A cart wheel turns on two ball bearings with 15 mm bores, and its hub holds their outer rings against shoulders 58 mm apart. We need the piece that keeps the inner rings at that same distance on the 15 mm axle while the axle nut clamps the stack with up to 15 kN. The inner rings are 21.4 mm across outside, the outer rings begin at 22 mm, and the hub's bore between the bearings is 30 mm. The piece stands still while the hub turns round it. Eighty a year.

Length is what matters here. If the piece were shorter than the 58 mm between the hub's shoulders, the nut would load the balls sideways; so it is faced after turning to 58 mm, with up to 0.1 mm over allowed and nothing under. The second bearing is pressed in only until its inner ring meets the piece.

It is a plain sleeve in S355, turned and drilled from bar. The 15.5 mm bore slides over the 15 mm axle. The 20 mm outside stays within the inner ring's 21.4 mm, so it cannot rub on the outer ring. With 0.4 mm chamfers on the outer edges, each end face has about 101 mm², and 15 kN gives 149 MPa.

Zinc plating protects it from water that creeps along the axle.

The model, in CadQuery:

```python
"""Bearing spacer."""

import cadquery as cq

HUB_IN = -46
HUB_OUT = 34
BEARING_BORE = 15
BEARING_W = 11
SPACER_L = HUB_OUT - HUB_IN - 2 * BEARING_W
AXLE_SHOULDER_D = 20

bore = BEARING_BORE + 0.5
outside = AXLE_SHOULDER_D
length = SPACER_L
edge = 0.4

result = (
    cq.Workplane("XY")
    .circle(outside / 2)
    .extrude(length)
    .faces("<Z or >Z")
    .edges()
    .chamfer(edge)
    .cut(cq.Workplane("XY").circle(bore / 2).extrude(length))
)
```
